A heavy tension spring has plain ends without hooks. Design the piece that ties each end to a pin, so that the pull stays on the spring's axis.

Measured along that axis from the pin's centre:

- Spring: 6.5 wire on a mean radius of 21.5. Its last 2.5 turns are opened to a pitch of 9.3; the wire's end lies at 17 while the spring is free, and at 12.35 once it is stretched between its pins.
- Pin seat: 13.95 in diameter. At the spring's moving end the pin turns once round in the piece at each operation; at the fixed end the piece only swings by some degrees.
- At one end the piece works between two lugs 11 apart, with a steel floor 14 behind the pin's centre.
- Pull: 125 to 930 N, for 10,000 operations.
- The piece must not work loose from the spring.

The yearly need is 12,000.

A flat plate across the coil meets the wire every half turn. Holes at those places, alternately at 21.5 mm to either side and 4.65 mm further along, let the plate be screwed onto the end turns like a nut. The load then passes through several crossings, centred on the axis, and no hook has to bend.

The holes are 7.2 mm for the 6.5 mm wire. Four are closed, and the last two run out through the sloping edge. Past the hole next to the eye there is none, so the wire butts on the plate and sets how far it goes on.

At 4 mm thickness the 14 mm eye, in a 26 mm ring, carries 930 / (2 × 6 × 4) = 19 MPa. The ring clears the floor by 1 mm.

C45 is stamped to outline. Only 2.1 mm stands between neighbouring holes, too little for punching, so the four closed ones are drilled. The two open ones are stamped with the outline: their centres lie 0.5 and 1.4 mm outside the edge, where a drill would run off. Hardening protects the eye, which rubs on its pin.

The model, in FreeCAD:

```python
"""Hanger. It is screwed onto a closing spring's end turns until the wire butts on its face, half a turn past the hole next to the eye."""

import math
import FreeCAD as App
import Part
from FreeCAD import Vector

CAM = (70, 271)
CRANK = 30
ANCHOR = (30, 22)
HANGER_T = 4
COIL_R = 21.5
COIL_TURNS = 22
END_TURNS, END_PITCH = 2.5, 9.3  # they are opened out, and screwed into a hanger
COIL_START = 17  # from a hanger's eye
COIL_HOLE = 7.2  # in a hanger
O = (0, 0)


def polar(p, r, angle):
    return (p[0] + r * math.cos(math.radians(angle)), p[1] + r * math.sin(math.radians(angle)))


def heading(p, q):
    return math.degrees(math.atan2(q[1] - p[1], q[0] - p[0])) % 360


CRANK_AT = heading(CAM, ANCHOR)
CRANK_PIN = polar(CAM, CRANK, CRANK_AT)
COIL_L = math.dist(CRANK_PIN, ANCHOR) - 2 * COIL_START  # free; fitted, it is one END_PITCH longer


def outline(corners, t):
    """A polygon plate; a third number rounds that corner."""
    points = [Vector(c[0], c[1], 0) for c in corners]
    plate = Part.Face(Part.makePolygon(points + points[:1])).extrude(Vector(0, 0, t))
    for c in corners:
        if len(c) > 2:
            middle = Vector(c[0], c[1], t / 2)
            edge = min(plate.Edges, key=lambda e: e.CenterOfMass.distanceToPoint(middle))
            plate = plate.makeFillet(c[2], [edge])
    return plate


def boss(d, z, *spots):
    """Cylinders between two heights."""
    return [Part.makeCylinder(d / 2, z[1] - z[0], Vector(p[0], p[1], z[0])) for p in spots or [O]]


def holes(d, *spots, z=(-700, 700)):
    return boss(d, z, *spots)


def inside_corners(shape, r):
    """The upright edges where a plate meets its round boss."""
    return [
        e for e in shape.Edges
        if e.BoundBox.ZLength > HANGER_T / 2
        and abs(math.hypot(e.CenterOfMass.x, e.CenterOfMass.y) - r) < 0.01
    ]


def coil_height(turns):
    """How far a closing spring's wire has risen after so many turns."""
    active = COIL_TURNS - 2 * END_TURNS
    working = min(max(turns - END_TURNS, 0), active)
    return (turns - working) * END_PITCH + working * (COIL_L - 2 * END_TURNS * END_PITCH) / active


def hanger_turns():
    """Where the wire passes through a hanger."""
    return [(COIL_START + coil_height(k / 2), COIL_R if k % 2 else -COIL_R) for k in range(round(2 * END_TURNS) + 1)]


hanger = outline([(0, -12), (9, -28.5, 3), (34.5, -28.5, 2), (39.5, 28.5, 2), (9, 28.5, 3), (0, 12)], HANGER_T)
hanger = hanger.fuse(boss(26, (0, HANGER_T))).removeSplitter()
hanger = hanger.makeFillet(4, inside_corners(hanger, 13))
hanger = hanger.cut(holes(14) + holes(COIL_HOLE, *hanger_turns()))

result = hanger
Part.show(result)
```
